A micro servo needs 200,000 output gears a year, each turning without end and delivering 0.157 N m at stall to push-on arms and wheels with the usual 4.8 mm, 21-tooth spline, held by a 2 mm self-tapping screw. From its underside on the axis (z up, mm), a pinion end 3.75 across carries it at z 0, a fixed 1.2 steel axle rises inside it to z 3.85, and it is driven at 23 to 7 from y -6.0 by a pinion with 7 teeth, module 0.4, 27°, shift +0.36, tip 3.78, root 2.03, reaching z 4.15 with a tooth facing this axis. That pinion's own wheel, 9.64 across, passes under this gear with its top at z -0.35. The housing is 10.1 in diameter up to a ceiling at z 4.5, through which a 4.98 bore runs to z 5.5; the spline's tip must stand at z 8.7, and grease and -30 to +60 °C apply.

Wheel, journal and spline are one acetal moulding, so no joint has to carry the torque. All three lie in the same mould half and run true to each other.

The wheel has 23 teeth, a 4.15 mm face and a 9.81 mm tip, with about 0.15 mm to the housing. At stall it takes 0.157 / 0.0046 = 34 N.

Below, a 1.25 mm bore runs on the axle; above, a 4.9 mm journal has 0.08 mm of play. A 6.4 mm collar stops 0.2 mm under the ceiling and keeps the gear captive. There is no stop lug, since the output never stops turning.

A solid wheel would be over 3 mm thick between bore and teeth and would sink. A ring 2.1 mm deep cores its lower half to walls of about 1.1 and 1.2 mm. The spline is 3.1 mm long with a 1.6 mm pilot for the screw.

The part in build123d (millimetres):

```python
"""Output gear. Wheel, thrust collar, journal and spline in one moulding. It has no stop lug, and turns freely on the axle."""

import math
from typing import NamedTuple
from build123d import *

WALL = 1.0
EDGE_R = 0.25
BOTTOM_H, MIDDLE_H, TOP_H, TOWER_H = 5.3, 10.6, 6.8, 4.1
DECK_Z = BOTTOM_H + MIDDLE_H
AXLE_D = 1.2
RUNNING_PLAY = 0.05
END_PLAY = 0.2
PIN_BOSS_H = 0.2


class Teeth(NamedTuple):
    """A ring of involute teeth; the shifts leave the backlash. The flanks begin at form_d, and below it the gaps are hollowed clear of the mate's tips."""

    count: int
    module: float
    pressure_angle: float
    shift: float
    tip_d: float
    form_d: float
    root_d: float


OUTPUT_WHEEL = Teeth(23, 0.4, 27, -0.46, 9.81, 8.4, 8.06)
FIRST_FACE = 0.8
SECOND_FACE = 1.2
THIRD_FACE = 2.15
OUTPUT_FACE = 4.15
WHEEL_GAP = END_PLAY + 0.15  # from each wheel up to the next
BORE_CHAMFER = 0.2
OUTPUT_GATE = (0, 3.25)
GATE_POCKET_D = 1.4
GATE_POCKET_DEPTH = 0.3
FIRST_Z = DECK_Z + PIN_BOSS_H
SECOND_Z = FIRST_Z + FIRST_FACE + WHEEL_GAP
THIRD_Z = SECOND_Z + SECOND_FACE + WHEEL_GAP
OUTPUT_Z = THIRD_Z + THIRD_FACE + WHEEL_GAP
TOWER_Z = DECK_Z + TOP_H + TOWER_H
SPLINE_D, SPLINE_TEETH, SPLINE_L, SPLINE_TIP_R = 4.8, 21, 3.1, 0.6
SPLINE_GROOVE_DEPTH = 0.22
SPLINE_GROOVE_W = 0.5
JOURNAL_D = 4.9
THRUST_D = 6.4
HORN_PILOT_D, HORN_PILOT_DEPTH, AXLE_BORE_DEPTH = 1.6, 3.6, 4.2
OUTPUT_HUB_D, OUTPUT_RIM_D, OUTPUT_RECESS_DEPTH = 3.4, 5.6, 2.1
SPLINE_TIP_Z = TOWER_Z + 0.1 + SPLINE_L
ON_BASE = (Align.CENTER, Align.CENTER, Align.MIN)
SIDES = (-1, 1)


def level(z):
    return Plane.XY.offset(z)


def edges_at(builder, z):
    """The edges that lie flat at that height."""
    return builder.edges().filter_by(Plane.XY).filter_by_position(Axis.Z, z - 0.001, z + 0.001)


def polar(radius, radians):
    return radius * math.cos(radians), radius * math.sin(radians)


def bore_tool(diameter, depth):
    """What a bore takes away, from its mouth at z = 0 upward, with its lead-in."""
    r = diameter / 2
    with BuildPart() as tool:
        with BuildSketch(Plane.XZ):
            Polygon((0, 0), (r + BORE_CHAMFER, 0), (r, BORE_CHAMFER), (r, depth), (0, depth), align=None)
        revolve(axis=Axis.Z)
    return tool.part


def gate_pocket(at):
    """A dimple under a wheel, which keeps the gate's mark clear of what passes below it."""
    with BuildPart() as pocket:
        with Locations(at):
            Cone(GATE_POCKET_D / 2, GATE_POCKET_D / 2 - GATE_POCKET_DEPTH, GATE_POCKET_DEPTH, align=ON_BASE)
    return pocket.part


def tooth_outline(teeth, toward, gap=False):
    """The outline of a gear, with a tooth (or a gap) pointing `toward` degrees."""
    pressure = math.radians(teeth.pressure_angle)
    base, tip, root = teeth.module * teeth.count / 2 * math.cos(pressure), teeth.tip_d / 2, teeth.root_d / 2
    pitch = 2 * math.pi / teeth.count

    def half_tooth(radius):
        angle = math.acos(min(base / radius, 1))
        return (math.pi / 2 + 2 * teeth.shift * math.tan(pressure)) / teeth.count + math.tan(pressure) - pressure - math.tan(angle) + angle

    foot = teeth.form_d / 2
    radii = [foot + (tip - foot) * (k / 4) ** 1.5 for k in range(5)]
    with BuildSketch() as outline:
        with BuildLine():
            for k in range(teeth.count):
                middle = math.radians(toward) + (k + 0.5 * gap) * pitch
                rising, falling = ([polar(r, middle + side * half_tooth(r)) for r in radii] for side in SIDES)
                Spline(*rising)
                ThreePointArc(rising[-1], polar(tip, middle), falling[-1])
                Spline(*falling)
                ThreePointArc(falling[0], polar(root, middle + pitch / 2), polar(foot, middle + pitch - half_tooth(foot)))
        make_face()
    return outline.sketch


def spline_grooves(diameter):
    """The V grooves round a spline of that diameter."""
    depth, half = SPLINE_GROOVE_DEPTH, SPLINE_GROOVE_W / 2
    with BuildSketch() as grooves:
        with PolarLocations(diameter / 2, SPLINE_TEETH):
            Polygon((-depth, 0), (depth / 4, -1.25 * half), (depth / 4, 1.25 * half), align=None)
    return grooves.sketch


height = SPLINE_TIP_Z - OUTPUT_Z
with BuildPart() as gear:
    Cylinder(SPLINE_D / 2, height, align=ON_BASE)
    fillet(gear.edges().sort_by(Axis.Z)[-1], SPLINE_TIP_R)
    extrude(level(height - SPLINE_L) * spline_grooves(SPLINE_D), SPLINE_L, mode=Mode.SUBTRACT)
    Cylinder(JOURNAL_D / 2, height - SPLINE_L, align=ON_BASE)
    Cylinder(THRUST_D / 2, TOWER_Z - WALL - END_PLAY - OUTPUT_Z, align=ON_BASE)
    extrude(tooth_outline(OUTPUT_WHEEL, -90, gap=True), OUTPUT_FACE)
    with BuildSketch():  # cored out between hub and rim
        Circle(OUTPUT_RIM_D / 2)
        Circle(OUTPUT_HUB_D / 2, mode=Mode.SUBTRACT)
    extrude(amount=OUTPUT_RECESS_DEPTH, mode=Mode.SUBTRACT)
    fillet(edges_at(gear, OUTPUT_RECESS_DEPTH), EDGE_R)
    add(gate_pocket(OUTPUT_GATE), mode=Mode.SUBTRACT)
    add(bore_tool(AXLE_D + RUNNING_PLAY, AXLE_BORE_DEPTH), mode=Mode.SUBTRACT)
    with Locations((0, 0, height)):
        CounterSinkHole(HORN_PILOT_D / 2, HORN_PILOT_D / 2 + BORE_CHAMFER, HORN_PILOT_DEPTH, 90)

result = gear.part
```
